A hand-operated high-vacuum valve needs its lower connection and its valve seat, 3,000 a year. Taking the lower sealing face as zero, the connection is a KF25 flange to ISO 2861 (Ø40, rim 3 mm, 15° back, recess Ø26.2 × 2.5 mm) with at least 22 mm free bore, and a body tube of Ø42 outside and Ø39 inside is welded on at 33 mm. At 38 mm a flat Ø35 closing disc comes down; its elastomer ring seals on a Ø26.5 circle and its metal face then lands outside Ø30.2, but for one gap about 5 mm wide, with up to 3.1 kN when the handle is forced. A side opening in the body tube starts at 39 mm. Gas and vacuum touch the part, which is baked to 150 °C.

Flange and seat share one axis and both need turned faces, so I make them as one piece of 304, turned from bar. The bore is 22.1 mm in a Ø25.4 neck. A cone at 40° to the flange's face then widens the outside to the body's Ø42.

A sloping step 0.5 mm high, Ø38.8 at its foot, centres the body tube. It is low so that the weld can go right through and leave no crevice behind its root.

The seat is a Ø33 boss standing 4.5 mm above the floor, clear of that weld. It is faced after welding, because the heat would pull a finished seat out of flat. With its edges broken by 0.3 mm, the flat runs from Ø22.7 to Ø32.4 and holds the whole sealing circle. The disc lands on a ring about 1.1 mm wide: 3,100 N on about 103 mm² is 30 MPa, low for 304.

The part in CadQuery (millimetres):

```python
"""Bottom port."""

from math import radians, tan
import cadquery as cq

EDGE = 0.3
SLIP = 0.1  # radial play of the step in the shell
KF_D, KF_RIM, KF_TAPER = 40, 3, 15
KF_RECESS_D, KF_RECESS = 26.2, 2.5
TUBE_D, BORE = 25.4, 22.1
NECK_R = 1
SHELL_D, SHELL_Z = 42, 33
SHELL_BORE = 39
CONE_D, CONE_Z, CONE_ANGLE, CONE_R = 29, 26, 40, 3
CONE_TOP = CONE_Z + (SHELL_D - CONE_D) / 2 * tan(radians(CONE_ANGLE))
SEAT_D, SEAT_Z, WELD_STEP = 33, 38, 0.5


def rings(*places):
    """Filter for the circular edges round the axis at each (diameter, height)."""
    return lambda e: e.geomType() == "CIRCLE" and any(
        abs(2 * e.radius() - d) < 0.01 and abs(e.arcCenter().z - z) < 0.01 for d, z in places)


def kf_back(d):
    """Height of a KF flange's clamping cone at diameter d."""
    return KF_RIM + (KF_D - d) / 2 * tan(radians(KF_TAPER))


# A low, sloping step centres the shell and leaves no gap behind the weld's root
step_r, floor = SHELL_BORE / 2 - SLIP, SHELL_Z + WELD_STEP

result = (
    cq.Workplane("XZ")
    .polyline([
        # KF25 flange to ISO 2861 with its neck; the sealing face is at z = 0
        (BORE / 2, KF_RECESS), (KF_RECESS_D / 2, KF_RECESS), (KF_RECESS_D / 2, 0),  # takes the centring ring
        (KF_D / 2, 0), (KF_D / 2, KF_RIM), (TUBE_D / 2, kf_back(TUBE_D)),
        (TUBE_D / 2, CONE_Z), (CONE_D / 2, CONE_Z), (SHELL_D / 2, CONE_TOP), (SHELL_D / 2, SHELL_Z),
        (step_r, SHELL_Z), (step_r - WELD_STEP, floor),
        (SEAT_D / 2, floor), (SEAT_D / 2, SEAT_Z), (BORE / 2, SEAT_Z),  # the seat stands clear of the weld
    ])
    .close()
    .revolve(360, (0, 0, 0), (0, 1, 0))
    .edges().filter(rings((TUBE_D, kf_back(TUBE_D)), (TUBE_D, CONE_Z))).fillet(NECK_R)
    .edges().filter(rings((SHELL_D, CONE_TOP))).fillet(CONE_R)
    .edges().filter(rings((KF_D, 0), (KF_RECESS_D, 0), (BORE, SEAT_Z), (SEAT_D, SEAT_Z))).chamfer(EDGE)
)
```
